At the ends of its travel, a robot's arm meets a steel post. Design the cushion that goes round the post, so that a slow touch neither rings nor marks the paint.

The post is 50 mm across and stands 58 mm out of a machined face. A round lug, 70 mm across, comes at it from the side and overlaps the outer 50 mm of its height. At the end of the permitted travel the two centres are still 69 mm apart, and the cushion must not be touched yet. The elbow's post gives about as much room.

In a hard hit the shoulder's drive can push with 51 kN; the post is there to take that. Coolant, oil and grease reach the spot. Each robot has two posts, so 4,000 cushions a year.

The cushion only has to soften a slow touch, since the post takes the 51 kN. A plain rubber ring is enough: bore 50 mm, outside 62 mm, 58 mm high.

The 6 mm wall comes from the room. At the end of travel, 69 - 35 - 31 leaves 3 mm before the lug touches. A wall of 10 mm would rub within the permitted travel, and a thinner one would give less cushion. In a hard hit the rubber flattens and the lug bears on the steel through it.

The ring covers the post's full height, so the lug meets rubber wherever it overlaps. With no flange or lip, it fits either way up. It is glued to the post, since a bore of the post's own size has no grip and repeated touches would work the ring off.

NBR stands oil and grease. The rings are compression-moulded round a pin, a simple tool that suits 4,000 a year.

The model, in FreeCAD:

```python
"""Stop sleeve."""

import FreeCAD as App
import Part
from FreeCAD import Vector

STOP_POST = 50
STOP_HIGH = 58
STOP_SLEEVE = (STOP_POST, 62, STOP_HIGH)


def make_ring(inside, outside, high):
    return Part.makeCylinder(outside / 2, high).cut(Part.makeCylinder(inside / 2, high))


result = make_ring(*STOP_SLEEVE)
Part.show(result)
```
